At x -281 the antenna fairing on an inspection robot's left shoulder ends open, and a tail piece must close it off; sixty are wanted a year. In the robot's measures, x forward and y left of the mast's axis and z up from the floor, the fairing's end has its roof at z 638, its inner side running from y 210 at the roof to y 190 at z 592, and its flank from y 260 at the roof to y 262 at z 515. The shell below slopes from y 268, z 508 up to y 194, z 592, has screw holes at x -300 and -375, set 80 and 40 mm up that slope, and falls away behind x -295 to z 548 at x -420; a hatch reaches out to y 160, and the rear safety edge, at x -448, must stay the rearmost part.

Nothing loads this piece but its own weight, so the walls are 3 mm and the inside is empty. It is sintered in PA12 and painted: 60 hollow, overhanging pieces a year would never repay a mould.

Roof and inner side continue the fairing's planes. The flank stands 2 mm further out, so a small misfit between two painted parts reads as a step and not as an error. The step is less than the 3 mm wall, so the two walls overlap by 1 mm. With a step of 4 mm the inner face would lie 1 mm outside the fairing's flank, and a slit 1 mm wide would stay open toward the front all down that side of the joint. The piece stops 0.3 mm short of the joint plane, to leave play for a small misfit.

From x -308 the roof falls 54 mm over 128 mm, and the back then slants forward again below x -436. That leaves about 12 mm to the safety edge, which still touches first. The side toward the shell is open and follows its surface. Two 11 mm bosses with 3.3 mm pilot holes take screws from inside the shell.

The part in CadQuery (millimetres):

```python
"""Fin left."""

import math
import cadquery as cq

SHELL_R = 10
SHELL_DRAFT = 3
PRINT_WALL = 3
SHOULDER_Y, SHOULDER_Z = 268, 508
DECK_X, DECK_Y, DECK_Z = -295, 194, 592
TAIL = (-420, 548)
POD_Y = 262
POD_TOP_Y = (210, 260)
POD_Z = 638
POD_SEAM_X = -281
FIN_PROUD, FIN_SIDE = 2, ((-308, POD_Z), (-436, 584), (-417, 515))  # proud by less than PRINT_WALL, so that the flanks overlap
PILOT_D, BOSS_D = 3.3, 11  # for ST4.2 screws in plastic


def at_height(z, a, b):
    """The point at height z on the line through a and b."""
    return a[0] + (b[0] - a[0]) * (z - a[1]) / (b[1] - a[1]), z


def faceted(side_view, end_view, inset):
    """The body with the given outlines from the side (x, z) and from the end (y, z), with its facets set in."""
    side = cq.Workplane("XZ").polyline(side_view).close().offset2D(-inset).extrude(-1000)
    end = cq.Workplane("YZ").polyline(end_view).close().offset2D(-inset).extrude(-1000)
    return side.intersect(end, clean=True).solids()


LEAN = 100 * math.tan(math.radians(SHELL_DRAFT))
SHELL_BOTTOM = SHOULDER_Z - 100
POD_BOTTOM = SHOULDER_Z - 40

# x and y run up the slope and along the shoulder, z points out of the shell
SHOULDER = cq.Plane(
    origin=(0, SHOULDER_Y, SHOULDER_Z),
    xDir=(0, DECK_Y - SHOULDER_Y, DECK_Z - SHOULDER_Z),
    normal=(0, DECK_Z - SHOULDER_Z, SHOULDER_Y - DECK_Y),
)
FIN_SEATS = [(80, -300), (40, -375)]


def shell_skin():
    """The left rear of the shell, with rounded edges."""
    core = faceted(
        [
            (0, SHELL_BOTTOM),
            (0, DECK_Z),
            (DECK_X, DECK_Z),
            TAIL,
            at_height(SHELL_BOTTOM, TAIL, (TAIL[0] - LEAN, TAIL[1] - 100)),
        ],
        [
            (0, SHELL_BOTTOM),
            (SHOULDER_Y + LEAN, SHELL_BOTTOM),
            (SHOULDER_Y, SHOULDER_Z),
            (DECK_Y, DECK_Z),
            (0, DECK_Z),
        ],
        SHELL_R,
    )
    return core.shell(SHELL_R).union(core)


def make_fin_left():
    """A hollow fairing on the left shoulder, cut off at the seam, with a boss over each screw."""
    flank = (POD_Y + FIN_PROUD, FIN_SIDE[2][1]), (POD_TOP_Y[1] + FIN_PROUD, POD_Z)
    slope = (POD_TOP_Y[0], POD_Z), (DECK_Y - 4, DECK_Z)
    room = faceted(
        [
            (POD_SEAM_X + 20, POD_BOTTOM),
            (POD_SEAM_X + 20, POD_Z),
            FIN_SIDE[0],
            FIN_SIDE[1],
            at_height(POD_BOTTOM, *FIN_SIDE[1:]),
        ],
        [
            at_height(POD_BOTTOM, *slope),
            at_height(POD_BOTTOM, *flank),
            flank[1],
            slope[0],
        ],
        PRINT_WALL,
    )
    bosses = (
        cq.Workplane(SHOULDER)
        .workplane(offset=-1)
        .pushPoints(FIN_SEATS)
        .circle(BOSS_D / 2)
        .extrude(71)
        .intersect(room)
    )
    beyond_seam = (
        cq.Workplane("YZ")
        .workplane(offset=POD_SEAM_X - 0.3)
        .rect(2000, 2000)
        .extrude(500)
    )
    pilots = cq.Workplane(SHOULDER).pushPoints(FIN_SEATS).circle(PILOT_D / 2).extrude(13)
    return (
        room.shell(PRINT_WALL)
        .union(bosses)
        .cut(shell_skin())
        .cut(beyond_seam)
        .cut(pilots)
    )


result = make_fin_left()
```
